- The moving iron of a proportional solenoid gas valve. It must rise 0.5 mm and touch no wall.
- Datum: top face of the upper flat spring, on the valve axis; up is positive.
- The spring's hub, 8 mm across, must be gripped there; outside it the spring's arms must stay free.
- A seal holder's 5.03 mm shank reaches up to +5 mm and must be held for good.
- Above +1 mm the guide tube's bore is 10.8 mm.
- The pole has a 9 mm cup with its mouth at +18.6 mm; the stop lies in it at +19.3 mm. The iron must already enter the cup when the valve is shut.
- A closing spring, 3.8 mm outside, stands between +10.8 and +19.3 mm.
- Magnetic pull up to 7 N; clean gas, including oxygen.
- 2,000 a year.

The part has to be magnetic and bear oxygen without plating, so it is stainless 430, turned from bar.

Length follows from the stop: 18.8 mm leaves the 0.5 mm lift. The body is 10.2 mm across and the tip 8.4 mm, which gives 0.3 mm of air in both tube and cup. The tip enters the cup by 0.2 mm when the valve is shut.

At the lower end a hub 8 mm across and 1 mm high grips only the spring's hub; the full body would also cover the roots of the arms. The holder's shank is pressed into a 5 mm H7 socket, 0.012 to 0.036 mm tight. The socket is 7 mm deep for 5 mm of shank, and a 2.5 mm vent lets the trapped air out into the spring's well. That well is 4.2 mm wide and 8 mm deep, so the closing spring has 0.2 mm of room all round.

The part in CadQuery (millimetres):

```python
"""Plunger, up is +z; the brief's datum, the top of the upper flat spring, is at z = TUBE_Z = 16.2."""

import cadquery as cq

LEDGE_Z = 6
LEAF_T = 0.1
SPACER_L = 10
UPPER_LEAF_Z = LEDGE_Z + LEAF_T + SPACER_L
TUBE_Z = UPPER_LEAF_Z + LEAF_T
RECESS_DEEP = 1
HUB_D = 8
SOCKET_D = 5
SOCKET_DEEP = 7
PLUNGER_D, PLUNGER_TOP, WELL_D, WELL_DEEP, VENT_D = 10.2, 35, 4.2, 8, 2.5  # 0.3 clear of tube and cup all round
TIP_D = 8.4
TIP_L = 2


def turned(*profile):
    """A solid of revolution about z, from (diameter, z) corners."""
    return (
        cq.Workplane("XZ")
        .polyline([(d / 2, z) for d, z in profile])
        .close()
        .revolve(360, (0, 0, 0), (0, 1, 0))
    )


shoulder, tip, well, socket = TUBE_Z + RECESS_DEEP, PLUNGER_TOP - TIP_L, PLUNGER_TOP - WELL_DEEP, TUBE_Z + SOCKET_DEEP

result = turned((SOCKET_D, TUBE_Z), (HUB_D, TUBE_Z), (HUB_D, shoulder), (PLUNGER_D, shoulder), (PLUNGER_D, tip), (TIP_D, tip),
                (TIP_D, PLUNGER_TOP), (WELL_D, PLUNGER_TOP), (WELL_D, well), (VENT_D, well), (VENT_D, socket), (SOCKET_D, socket))
```
